A track's idler recoils on a coil spring, and the spring's rear end needs a seat. Take the plane where the spring ends as datum. The spring is 80 mm outside and 50 inside, and is held at 315 mm length with 7.5 kN. An M16 socket screw, 70 mm under its head, holds it so; the head bears 85 mm ahead of the datum, inside a guide tube. The tube's end cap has its rear face 75 mm ahead. When the idler recoils, the cap comes back and must be stopped after 35 mm, at 12.2 kN of spring force. From behind, the end of an M20 screw pushes the seat to tension the track, and must stay centred. The frame leaves 112 mm across. Mud gets in. Yearly need: 160.

One turned piece of C45 does five jobs. An 80 mm flange, 12 mm thick, carries the spring over its full width. A 48 mm spigot centres it with 1 mm of play all round.

The spigot is 40 mm long because the cap stands 75 mm ahead and may travel 35: its end is the recoil stop. In that end is an M16 thread 30 mm deep. The tie screw reaches 25 mm into it and carries 7.5 kN, only 48 MPa on its stress area of 157 mm2.

In the back a recess 21 mm across and 5 deep takes the tip of the M20 screw, so the seat cannot slide off it. The tapped hole's point ends nearly 7 mm short of this recess. The piece is turned from a billet and zinc-plated.

CAD program (build123d, mm):

```python
"""Spring seat."""

import math
from build123d import *

THREAD_PITCH = {3: 0.5, 6: 1, 8: 1.25, 10: 1.5, 12: 1.75, 16: 2, 20: 2.5}
TAP_DRILL = {6: 5, 8: 6.8, 10: 8.5, 12: 10.2, 16: 14, 20: 17.5}
DRILL_POINT = 118
THREAD_DEPTH = {"frame boss": 24, "post": 15, "axle": 18, "pin": 20, "nipple": 9, "roll pin": 32, "shaft": 24, "spring seat": 30}
SPRING_D = 80
SPRING_WIRE = 15
SEAT_T, SEAT_SPIGOT, SEAT_DIMPLE, DIMPLE_D = 12, 40, 5, 21


def outline(corners):
    """A closed shape through corners (u, v) or (u, v, radius)."""
    with BuildSketch() as shape:
        Polygon(*[c[:2] for c in corners], align=None)
        for c in corners:
            if len(c) > 2:
                fillet(shape.vertices().sort_by_distance((c[0], c[1], 0))[0], c[2])
    return shape.sketch


def spun(profile):
    """A solid of revolution about Z from its half section (radius, z)."""
    with BuildPart() as body:
        with BuildSketch(Plane.XZ):
            add(outline(profile))
        revolve(axis=Axis.Z)
    return body.part


def tapped_hole(size, depth, drilled=None):
    """A blind thread that runs down from z = 0; its tap drill goes three pitches further, or as far as given."""
    core, drilled = TAP_DRILL[size] / 2, drilled or depth + 3 * THREAD_PITCH[size]
    point = core / math.tan(math.radians(DRILL_POINT / 2))
    return spun([(0, 0), (size / 2, 0), (size / 2, -depth), (core, -depth), (core, -drilled), (0, -drilled - point)])


def rod(diameter, z0, z1, at=(0, 0), mode=Mode.ADD):
    with Locations((*at, (z0 + z1) / 2)):
        Cylinder(diameter / 2, z1 - z0, mode=mode)


radius, spigot = SPRING_D / 2, SPRING_D / 2 - SPRING_WIRE - 1
with BuildPart() as seat:
    add(spun([(0, -SEAT_SPIGOT), (spigot - 2, -SEAT_SPIGOT), (spigot, 2 - SEAT_SPIGOT), (spigot, 0), (radius, 0), (radius, SEAT_T - 1), (radius - 1, SEAT_T), (0, SEAT_T)]))
    rod(DIMPLE_D, SEAT_T - SEAT_DIMPLE, SEAT_T, mode=Mode.SUBTRACT)
    with Locations(Pos(0, 0, -SEAT_SPIGOT) * Rot(180, 0, 0)):
        add(tapped_hole(16, THREAD_DEPTH["spring seat"]), mode=Mode.SUBTRACT)

result = seat.part
```
